Each tie rod in the grab swings on a pin at either end. One design should serve both ends: 240 a year.

From the middle of the joint: the fork's two bosses are bored 70 mm and run from 83 to 125 mm on each side. Between them the rod's eye has two bronze bushes, also 70 mm, reaching from 20 to 82 mm on each side. The load is up to 84 kN, and the rod swings as much as 74 degrees, thirty times an hour, in wet grit.

A 12 mm retaining disc with a 40.4 mm hole is welded to one end, flush on the boss, and stops the pin turning. Grease has to go in at the other end through an R 1/4 nipple, and nothing may stick out there to be knocked off.

Half the load, 42 kN, acts about 55 mm from the middle of each boss. On a pin of 69.8 mm that bends to 70 MPa, and the bushes see about 11 MPa. Strength is easy; wear decides. So I turn it from 42CrMo4, induction-harden it where the bushes run, and grind it. The disc's end stays soft for welding. Even so, this steel can crack beside a cold weld, and the weld holds the pin in. So the disc goes on before the hardening and grinding, with that end preheated to about 300 °C, low-hydrogen filler and slow cooling.

The pin is 250 mm long, flush with both bosses. A spigot 40 mm across and 8 mm long enters the disc and leaves 4 mm of its depth to fill with weld.

At the other end the nipple sits in a recess 32 mm wide and 18 mm deep, out of harm's way. An 11.8 mm bore leads to a 6 mm cross hole almost at mid-length, which opens in the 40 mm space between the bushes and so feeds both. A 2 mm chamfer on this end helps the pin find the far boss.

The model, in CadQuery:

```python
"""Rod pin, from the disc's end at z = 0 down to the grease end at z = -250; the middle of the joint is at z = -125."""

import cadquery as cq

ROD_PIVOT = dict(pin=70, seat=85, flange=105, hub=125, hub_length=150, bush_length=55, boss=140, bolt_r=53)
PIN_PLAY = 0.2
BUSH_FLANGE = 7
SIDE_PLAY = 1
BOSS_LENGTH = 42
SPIGOT_D, SPIGOT_LENGTH = 40, 8  # the retaining disc is plug-welded to it from outside
NIPPLE_D = 13.16
NIPPLE_THREAD = 14
NIPPLE_RECESS_D, NIPPLE_RECESS = 32, 18
GREASE_D, GREASE_DEPTH, GREASE_CROSS_D, GREASE_CROSS_AT = 11.8, 134, 6, 126
LEAD_IN = 1


def boss_in(pivot):
    return pivot["hub_length"] / 2 + BUSH_FLANGE + SIDE_PLAY


def boss_out(pivot):
    return boss_in(pivot) + BOSS_LENGTH


pivot = ROD_PIVOT

length = 2 * boss_out(pivot)
pin = (
    cq.Workplane("XY")
    .circle((pivot["pin"] - PIN_PLAY) / 2)
    .extrude(-length)
    .faces("<Z")
    .edges()
    .chamfer(2 * LEAD_IN)
    .faces(">Z")
    .workplane()
    .circle(SPIGOT_D / 2)
    .extrude(SPIGOT_LENGTH)
    .faces("<Z")
    .workplane()
    .cboreHole(NIPPLE_D, NIPPLE_RECESS_D, NIPPLE_RECESS, NIPPLE_RECESS + NIPPLE_THREAD)
    .faces("<Z")
    .workplane()
    .hole(GREASE_D, GREASE_DEPTH)
)
grease_cross = (
    cq.Workplane("YZ")
    .center(0, GREASE_CROSS_AT - length)
    .circle(GREASE_CROSS_D / 2)  # opens between the two bushes
    .extrude(pivot["pin"])
)

result = pin.cut(grease_cross)
```
